When a drone's arm is folded for transport, its two propeller blades lie back along the arm and need something to stop them swinging and chafing. The arm is a 25 mm round tube; from its axis the blade tips lie 47 mm away on the rotor's side, centred about 16 mm to left and right, each about 15 mm wide and 1.4 mm thick. The rotor leans 3 degrees sideways about the tube's axis, to the left on some arms and to the right on others, which shifts both tips about 2.5 mm that way and sets one about 0.8 mm lower and the other as much higher. The holder stays on the tube in flight, clear of the rotor, and is put to use by hand in dust and wet, and 300 a year are wanted.

Foam can grip the tube and the blades without marking either, and one steel-rule die cuts the whole outline from 12 mm sheet. The bore is 23 mm for a 25 mm tube, so friction holds the clip wherever it is left. A 20 mm mouth at the side lets it be pushed over the tube and still leaves about 240 degrees of wrap.

For flight it hangs below the tube. For transport it is turned up and slid out until the tips enter two slits, 47 mm from the tube's axis. Each slit is a plain cut that lies shut, so it squeezes a 1.4 mm tip, and with its eye it runs from 2 to 27.5 mm off centre, which leaves room for the tip's width and lean. The slits are closed at both ends, so a blade cannot slip out sideways. To let the tips in, a finger pulls back the 7 mm of foam beyond the slits.

A single rule cuts each slit and leaves no waste. A slit 1 mm wide would need two rules, and a strip of foam 19 mm long and 12 mm deep would stay wedged between them. The rule starts from a 6.5 mm eye, whose round end helps to keep the slit from tearing inward, where only 4 mm of foam parts the two eyes; the eye is wide enough for the die's ejector to clear. The model draws the cut 0.1 mm wide so that it shows; the die has one rule on its middle line.

The model, in build123d:

```python
"""Blade holder. Foam clip that grips the tube; turned up and slid out, its slits take the folded blades."""

import math
from build123d import *

TUBE_D = 25
HOLDER_T = 12
HOLDER_R = 22
HOLDER_W = 64
HOLDER_DROP = 54
HOLDER_SLOT_AT, HOLDER_SLOT, HOLDER_SLOT_Y, HOLDER_EYE = 47, 0.1, (2, 27.5), 6.5  # slid out, the closed slits grip the blades' tips; each is a single rule's cut, drawn 0.1 wide
SIDES = (1, -1)
CUT = Mode.SUBTRACT


def polar(r, angle, centre=(0, 0)):
    return (centre[0] + r * math.cos(math.radians(angle)), centre[1] + r * math.sin(math.radians(angle)))


def outline(points, plane=Plane.XY):
    with BuildSketch(plane) as sketch:
        with BuildLine():
            Polyline(*points, close=True)
        make_face()
    return sketch.sketch


def circles(d, places, mode=Mode.SUBTRACT):
    with Locations(*places):
        Circle(d / 2, mode=mode)


inner, outer = HOLDER_SLOT_Y
with BuildPart() as holder:
    with BuildSketch() as sketch:
        add(outline([(-HOLDER_W / 2, -HOLDER_DROP), (HOLDER_W / 2, -HOLDER_DROP), polar(HOLDER_R, 10), polar(HOLDER_R, 170)]))
        fillet(sketch.vertices().group_by(Axis.Y)[0], 5)
        Circle(HOLDER_R)
        Circle(TUBE_D / 2 - 1, mode=CUT)
        Rectangle(HOLDER_W / 2, 20, align=(Align.MIN, Align.CENTER), mode=CUT)
        with Locations(*[(s * (inner + outer) / 2, -HOLDER_SLOT_AT) for s in SIDES]):
            SlotOverall(outer - inner, HOLDER_SLOT, mode=CUT)
        circles(HOLDER_EYE, [(s * (inner + HOLDER_EYE / 2), -HOLDER_SLOT_AT) for s in SIDES])  # room for the die's ejector
    extrude(amount=HOLDER_T)

result = holder.part
```
